- Locks a servo into the end of a robot arm's link. Two joints per robot use it: 800 a year.
- Distances run back from the servo's output axis.
- Link end: two flat cheeks, 24.7 wide and 40 over their outsides, from 16.4 to 45.4. The servo lies between them as far as 35.1, its broad sides bare; behind it the link is solid.
- Screw holes through the cheeks into the servo, in pairs 20.5 apart: at 29 on the driven side, at 32.8 on the other. The servo's face lies 16 from the middle and takes 2 mm tapping screws, 6 deep.
- Two lead sockets on the side away from the driven horn, at 15.4, need a way out 19.8 wide, back to 21.
- Load: 2.9 N m at stall, about the output axis.

At stall the servo tries to twist out between the cheeks, and its broad sides are bare. A closed ring round everything stops it: the servo bears on the ring, and the ring's last 10 mm bears on the solid link.

The inside is 25.1 x 40.4 mm, 0.2 mm clear all round, with a lead-in at the end that goes on first. The walls are 2.65 mm on the broad sides and 3.8 mm over the cheeks, where the screw heads sink in. Under each head 1.4 mm remains; a 10 mm screw then reaches 4.4 mm into the servo.

One edge is notched to 21 mm for the plugs. Small diamond holes pierce the broad sides.

In PLA the layers are the weak direction, so the sleeve is printed upright and the layers run round the servo as hoops.

The part in build123d (millimetres):

```python
"""Servo sleeve."""

import math
from build123d import *

X = Vector(1, 0, 0)
Z = Vector(0, 0, 1)
SIDES = (-1, 1)
THROUGH = 150  # a cut that is longer than its way through any piece
PLAY = 0.2
M2_CLEAR = 2.3
M2_HEAD = 4.2
LEAD_IN = 0.6
ROOF_HEIGHT = 1.3  # of a pointed hole, in radii
SERVO_W = 24.7
SERVO_H = 32
LUG_PITCH = 20.5
LUG_FRONT = 29
LUG_BACK = 32.8
LUG_DEPTH = 6
SOCKET_PITCH = 9.8
HORN_D = 20
NOTCH_END = 21  # the way for the leads, from the output axis
TONGUE_H = 40
SLEEVE_FROM, SLEEVE_L, SLEEVE_W, SLEEVE_H, SLEEVE_R, SLEEVE_FLOOR = 16.4, 29, 30.4, 48, 3, 1.4
SLEEVE_DIAMOND, SLEEVE_DIAMONDS, SLEEVE_DIAMOND_PITCH = 3, (-26, -37), 10
SLEEVE_END, SLEEVE_EDGE = SLEEVE_FROM + SLEEVE_L, 0.6


def frame(origin=(0, 0, 0), x=X, z=Z):
    return Plane(origin, x_dir=x, z_dir=z).location


def facing(origin, way):
    """A screw's place: it bears at origin, and its head points along way."""
    return Plane(origin, z_dir=way).location


def both(width):
    return -width / 2, width / 2


def lugs(back, height, side=1):
    """A pair of screws into a servo's case, on the horn's side (1) or the idler's (-1)."""
    return [facing((-back, s * LUG_PITCH / 2, side * height), Z * side) for s in SIDES]


SLEEVE_SEAT = TONGUE_H / 2 + PLAY + SLEEVE_FLOOR
SLEEVE_SCREWS = lugs(LUG_FRONT, SLEEVE_SEAT) + lugs(LUG_BACK, SLEEVE_SEAT, -1)


def block(xs, ys, zs, mode=Mode.ADD):
    with Locations(tuple(sum(span) / 2 for span in (xs, ys, zs))):
        Box(*(abs(b - a) for a, b in (xs, ys, zs)), mode=mode)


def cut(xs, ys, zs):
    block(xs, ys, zs, Mode.SUBTRACT)


def rod(d, z0, z1, mode=Mode.ADD):
    with Locations((0, 0, (z0 + z1) / 2)):
        Cylinder(d / 2, abs(z1 - z0), mode=mode)


def bore(d, z0, z1):
    rod(d, z0, z1, Mode.SUBTRACT)


def rounded(w, h, r, centre=(0, 0)):
    with BuildSketch() as sketch:
        with Locations(centre):
            RectangleRounded(w, h, r)
    return sketch.sketch


def polygons(sides, radius, centres=((0, 0),), rotation=0):
    with BuildSketch() as sketch:
        with Locations(*centres):
            RegularPolygon(radius, sides, rotation=rotation)
    return sketch.sketch


def teardrops(d, centres):
    """Holes with a pointed roof, which print lying without support; a short bridge blunts the point."""
    r, k = d / 2, math.sqrt(0.5)
    top = r * ROOF_HEIGHT
    with BuildSketch() as sketch:
        with Locations(*centres):
            Circle(r)
            Polygon((0, 0), (r * k, r * k), (r / k - top, top), (top - r / k, top), (-r * k, r * k), align=None)
    return sketch.sketch


def prism(sketch, along, span, mode=Mode.ADD, at=Location()):
    """Extrudes a sketch over a span of x (sketch in y, z), of y (sketch in x, z) or of z (sketch in x, y)."""
    low, high = sorted(span)
    plane = {"x": Plane.YZ.offset(low), "y": Plane.XZ.offset(-high), "z": Plane.XY.offset(low)}[along]
    plane = Plane(at * plane.location)
    extrude(sketch.moved(plane.location), high - low, dir=plane.z_dir, mode=mode)


def screw_holes(seats, clear, head, grip, sink=THROUGH, at=Location()):
    """Clearance holes under the heads, and counterbores over them."""
    with Locations(*[at * seat for seat in seats]):
        bore(clear, -grip, 0)
        bore(head, 0, sink)


def pointed_heads(seats, head, depth, way, at=Location()):
    """Points the counterbores over these seats toward way, so that they print without support."""
    for seat in seats:
        mouth = Plane(seat)
        prism(teardrops(head, [(0, 0)]), "z", (0, depth), Mode.SUBTRACT, at * frame(mouth.origin, way.cross(mouth.z_dir), mouth.z_dir))


def lead_notch(at, depth=SERVO_H):
    """The way for both plugs and their leads, on the idler's side."""
    with Locations(at):
        cut((-NOTCH_END, -HORN_D / 2), both(2 * SOCKET_PITCH + PLAY), (-depth, 0))


span = (-SLEEVE_END, -SLEEVE_FROM)
with BuildPart() as part:
    prism(rounded(SLEEVE_W, SLEEVE_H, SLEEVE_R), "x", span)
    chamfer([e for face in part.faces().filter_by(Axis.X) for e in face.edges()], SLEEVE_EDGE)
    cut(span, both(SERVO_W + 2 * PLAY), both(TONGUE_H + 2 * PLAY))
    chamfer(part.faces().sort_by(Axis.X)[0].inner_wires()[0].edges(), LEAD_IN)
    diamonds = [(x, s * SLEEVE_DIAMOND_PITCH / 2) for x in SLEEVE_DIAMONDS for s in SIDES]
    prism(polygons(4, SLEEVE_DIAMOND, diamonds), "y", both(SLEEVE_W), Mode.SUBTRACT)
    lead_notch(Location())
    screw_holes(SLEEVE_SCREWS, M2_CLEAR, M2_HEAD, SLEEVE_FLOOR)
    pointed_heads(SLEEVE_SCREWS, M2_HEAD, LUG_DEPTH, -X)

result = part.part
```
